This body holds a garden tap's shut-off ball and turns the water down to a hose. Datum: ball centre, x downstream, z up the stem.

- Inlet adapter: M18 x 1 spigot, shoulder at x −12, end at −6.1.
- Ball: 16.5 mm. Downstream seat: 14.08 mm across, back at x 8.7. Waterway: 9 mm.
- Stem: 8.92 mm, with O-rings (1.5 cord on 6.5 mm) at z 12 and 15.3. Its 11.8 mm collar, top at z 9.55, thrusts up with 159 N.
- Handle: its central boss ends at z 17.9. Its tab (radius 8.5 to 10.6, z 13.7 to 18.7) fills the +x −y quadrant to 2.35 mm from both axes at its foot and, with 1.5° of draft, to 2.22 mm at its top. Stop it there and 90° anticlockwise.
- Hose connector: G 3/4. Spout axis from x 23.3, 17.5° forward of down; end face 16.7 mm along.

Loads: 25 bar, 5 N m on a stop, 200 N sideways 35 mm down the spout. Outdoors. 100,000 yearly.

Two crossing passages, a neck and two stops in one pressure-tight piece suit a hot forging in brass CW617N, chromed. The parting runs through pipe, neck and spout. The stop lugs then point along the pull, with 3° of draft. They are 4.6 mm wide at the root, and the tab meets them with about 0.06 mm of play.

The forging is solid. Straight 9 mm drillings from the rear and from the spout meet in the elbow.

- The ball's room is 17.1 mm in a 20 mm barrel: 15 MPa at 25 bar. A 21.5 mm band keeps 1.75 mm over the joint thread.
- The seat pocket is 14 mm, a 0.08 mm press.
- The neck bore is 9 mm, which squeezes the O-rings 17%. A tapered lead-in protects them.
- The shoulder at z 9.6 gives the collar 34 mm², so 4.7 MPa.
- The spout is 13.5 mm outside. The hose's 7 N m at the elbow makes 36 MPa.

The part in CadQuery (millimetres):

```python
"""Body."""

from math import cos, radians, sin, tan
import cadquery as cq

EDGE, CHAMFER, THREAD_LEAD = 0.4, 0.6, 1.3  # turned corners
BORE = 9
OUTLET_D = 26.441
JOINT_D = 18
JOINT_END = -5.2
SEAT_BACK = 8.7
POCKET_D, SEAT_LEAD = 14, 0.3  # the seats are pressed in over a chamfer
REAR, BAND_END, CHAMBER_END, SPOUT_START = -12, -3, 8.3, 10.5
BAND_D, CHAMBER_D, SPOUT_D = 21.5, 20, 13.5
TRIM_W, TRIM_H = 0.5, 0.15  # the ridge left where the forging's flash is trimmed
ROOM_D, ROOM_END = 17.1, 6.4  # ball chamber
NECK_D, NECK_TOP, NECK_BLEND = 15, 17.7, 1.5
NECK_BORE, RECESS_D, RECESS_TOP, LEAD_IN = 9, 12.2, 9.6, 0.7
LUG_W, LUG_H, LUG_Z, LUG_ROOT, LUG_REACH, LUG_DRAFT = 4.6, 4.2, 15.5, 6.5, 12.3, 3
ELBOW_X, SPOUT_TILT, ELBOW_BLEND = 23.3, 17.5, 2.5
FLANGE_ROOT, FLANGE_RIM, SPOUT_END = 9, 10.5, 16.7  # down the spout from the elbow
MOUTH_D, MOUTH_DEPTH, OVERRUN, DRILL_POINT = 14, 2, 0.7, 118  # both drillings run past the elbow
PIPE = cq.Plane((0, 0, 0), (0, 0, -1), (0, -1, 0))  # its y runs along the pipe
SPOUT = cq.Plane((ELBOW_X, 0, 0), (cos(radians(SPOUT_TILT)), 0, sin(radians(SPOUT_TILT))), (0, -1, 0))  # the spout runs down its -y


def point(d):
    """Length of a drill's cone."""
    return d / 2 / tan(radians(DRILL_POINT / 2))


def turned(plane, rows, rounds=()):
    """A solid of revolution about the plane's y from rows of (diameter, y); rounds are (row, radius)."""
    points = [(d / 2, y) for d, y in rows]
    section = cq.Sketch().polygon([*points, points[0]])
    for row, radius in rounds:
        section = section.vertices(cq.selectors.NearestToPointSelector((*points[row], 0))).fillet(radius).reset()
    return cq.Workplane(plane).placeSketch(section).revolve(360, (0, 0, 0), (0, 1, 0))


def body_outside():
    """The forged shape: barrel, neck with its two stop lugs, elbow, spout and outlet flange."""
    body = turned(PIPE, [(0, REAR), (BAND_D, REAR), (BAND_D, BAND_END - 0.5), (CHAMBER_D, BAND_END + 0.3), (CHAMBER_D, CHAMBER_END),
                         (SPOUT_D, SPOUT_START), (SPOUT_D, ELBOW_X), (0, ELBOW_X)], [(2, 1), (3, 1), (4, 2.5), (5, 1.5)])
    body = body.union(cq.Workplane("XZ", origin=(ELBOW_X, 0, 0)).sphere(SPOUT_D / 2))
    body = body.union(turned(SPOUT, [(0, 0), (SPOUT_D, 0), (SPOUT_D, -FLANGE_ROOT), (OUTLET_D - 2 * EDGE, -FLANGE_RIM),
                                     (OUTLET_D, -FLANGE_RIM - EDGE), (OUTLET_D, CHAMFER - SPOUT_END),
                                     (OUTLET_D - 2 * THREAD_LEAD, -SPOUT_END), (0, -SPOUT_END)], [(2, 1)]))
    neck = cq.Workplane("XY").cylinder(NECK_TOP, NECK_D / 2, centered=(True, True, False))
    parting = body.union(neck).val().intersect(cq.Face.makePlane(200, 200, (0, 0, 0), (0, -1, 0))).Faces()[0]

    body = body.edges("%ELLIPSE").fillet(ELBOW_BLEND)
    body = body.union(neck)
    body = body.edges().filter(lambda e: e.geomType() == "BSPLINE" and e.Center().x < NECK_D / 2).fillet(NECK_BLEND)

    # Trim line along the parting, from the rear face to the flange
    for corner, radius in [((-NECK_D / 2, 0, BAND_D / 2), NECK_BLEND),
                           ((NECK_D / 2, 0, CHAMBER_D / 2), NECK_BLEND),
                           ((ELBOW_X - SPOUT_D / 2, 0, -SPOUT_D / 2), ELBOW_BLEND)]:
        vertices = cq.Workplane(obj=parting).vertices(cq.selectors.NearestToPointSelector(corner)).vals()
        parting = parting.fillet2D(radius, vertices)
    trim = (
        cq.Workplane("XZ")
        .newObject(parting.outerWire().offset2D(TRIM_H))
        .toPending()
        .extrude(TRIM_W)
        .translate((0, TRIM_W / 2, 0))
        .intersect(cq.Workplane("XZ").moveTo(REAR + 50, NECK_TOP - 50).box(100, 100, 100))
        .intersect(cq.Workplane(SPOUT).moveTo(0, EDGE - FLANGE_RIM + 50).box(100, 100, 100))
    )
    body = body.union(trim)

    lug = (
        cq.Workplane("XZ", origin=(0, -LUG_ROOT, LUG_Z))
        .placeSketch(cq.Sketch().rect(LUG_W, LUG_H).vertices().fillet(0.9).reset())
        .extrude(LUG_REACH - LUG_ROOT, taper=LUG_DRAFT)
        .faces("<Y").edges().fillet(0.5)
    )
    return body.union(lug).union(lug.mirror("XZ"))


body = body_outside()
# Joint thread, ball chamber, seat pocket and the drilling to the elbow
body = body.cut(turned(PIPE, [(0, REAR), (JOINT_D, REAR), (JOINT_D, JOINT_END), (ROOM_D, JOINT_END), (ROOM_D, ROOM_END),
                              (POCKET_D + 2 * SEAT_LEAD, ROOM_END), (POCKET_D, ROOM_END + SEAT_LEAD), (POCKET_D, SEAT_BACK),
                              (BORE, SEAT_BACK), (BORE, ELBOW_X + OVERRUN), (0, ELBOW_X + OVERRUN + point(BORE))]))
# Mouth and the drilling up the spout
mouth = MOUTH_DEPTH - SPOUT_END
body = body.cut(turned(SPOUT, [(0, -SPOUT_END), (MOUTH_D, -SPOUT_END), (MOUTH_D, mouth), (BORE, mouth + point(MOUTH_D - BORE)),
                               (BORE, OVERRUN), (0, OVERRUN + point(BORE))]))
# Stem bore, with a shoulder for the stem's collar and a lead-in for its O-rings
body = body.cut(turned("XZ", [(0, 0), (RECESS_D, 0), (RECESS_D, RECESS_TOP), (NECK_BORE + 2 * LEAD_IN * tan(radians(30)), RECESS_TOP),
                              (NECK_BORE, RECESS_TOP + LEAD_IN), (NECK_BORE, NECK_TOP), (0, NECK_TOP)]))

result = body
```
